- One sheet of the 80 mm long stator core of a ten-pole servo motor; it carries flux at up to 250 Hz.
- Datum: shaft axis.
- Rotor inside: 98.6 mm diameter, and the air gap should be about 0.7 mm.
- Housing outside: bored to 164.8 mm and shrunk on by 0.2 mm. A 4 mm locking pin at the top reaches in to radius 80.7.
- Twelve coils, one to a tooth, each of 35 turns of 1.6 mm enamelled wire, laid in by a needle from the bore. Insulation takes 1.15 mm on each face of the slot.
- Peak torque on the whole core: 57.3 N m.
- 1,600,000 sheets a year.

At 1.6 million a year this is a stamping, in 0.5 mm M400-50A to keep eddy losses down at 250 Hz. Bore and rim are cut in one stroke so that they run true to each other, which a 0.7 mm gap needs.

The bore is 100 mm and the rim 165 mm. The teeth are 14 mm wide with parallel flanks. Their flux divides roughly in two behind the tooth, so the yoke needs about 7 mm; its thinnest place has 7.4 mm.

Each half slot leaves about 150 mm² for a coil inside the insulation. Thirty-five wires hold 35 · 2.01 = 70 mm² of copper, a 47% fill that a needle can lay. The slot's mouth is 4 mm wide to let the wire in.

The pin's notch, 4.2 mm wide and 2 mm deep, lies behind a tooth. The yoke is 10 mm deep there, so 8 mm remains.

The model, in CadQuery:

```python
"""Stator lamination."""

import math
import cadquery as cq

LAMINATION_T = 0.5
STATOR_D, STATOR_BORE, SLOTS = 165, 100, 12
TOOTH_W, SHOE_BACK, YOKE_FACE, SLOT_MOUTH, SLOT_CORNER = 14, 52.5, 72.5, 4, 1
NOTCH_W, NOTCH_DEPTH = 4.2, 2
HALF_SLOT = 180 / SLOTS


def polar(r, angle):
    return r * math.cos(math.radians(angle)), r * math.sin(math.radians(angle))


def turned_by(point, angle):
    c, s = polar(1, angle)
    return point[0] * c - point[1] * s, point[0] * s + point[1] * c


def slot_corners(inset, lip):
    """Corners of the slot that lies on +x, inset from the steel: from lip along one shoe's back, round the yoke, to the other."""
    flank, shoe, yoke = TOOTH_W / 2 + inset, SHOE_BACK + inset, YOKE_FACE - inset
    side = [turned_by(p, -HALF_SLOT) for p in ((shoe, TOOTH_W / 2 + lip), (shoe, flank), (yoke, flank))]
    return [*side, (yoke / math.cos(math.radians(HALF_SLOT)), 0), *[(x, -y) for x, y in reversed(side)]]


def slot_outline():
    """One slot with its mouth, which runs out into the bore."""
    c, s = polar(1, HALF_SLOT)
    points = slot_corners(0, (SHOE_BACK * s - SLOT_MOUTH / 2) / c - TOOTH_W / 2)
    mouth = STATOR_BORE / 2 - 1
    return [(mouth, -SLOT_MOUTH / 2), *points, (mouth, SLOT_MOUTH / 2)]


# every corner is rounded but those of the mouth
slot = (
    cq.Workplane("XY")
    .polyline(slot_outline())
    .close()
    .extrude(LAMINATION_T)
    .edges("|Z")
    .filter(lambda e: abs(abs(e.Center().y) - SLOT_MOUTH / 2) > 0.01)
    .fillet(SLOT_CORNER)
)

notch = (
    cq.Workplane("XY")
    .box(NOTCH_W, 2 * NOTCH_DEPTH, LAMINATION_T, centered=(True, True, False))
    .edges("|Z")
    .fillet(0.4)
    .translate((0, STATOR_D / 2, 0))
)

lamination = cq.Workplane("XY").circle(STATOR_D / 2).circle(STATOR_BORE / 2).extrude(LAMINATION_T)
for i in range(SLOTS):
    lamination = lamination.cut(slot.rotate((0, 0, 0), (0, 0, 1), (2 * i + 1) * HALF_SLOT))

result = lamination.cut(notch)
```
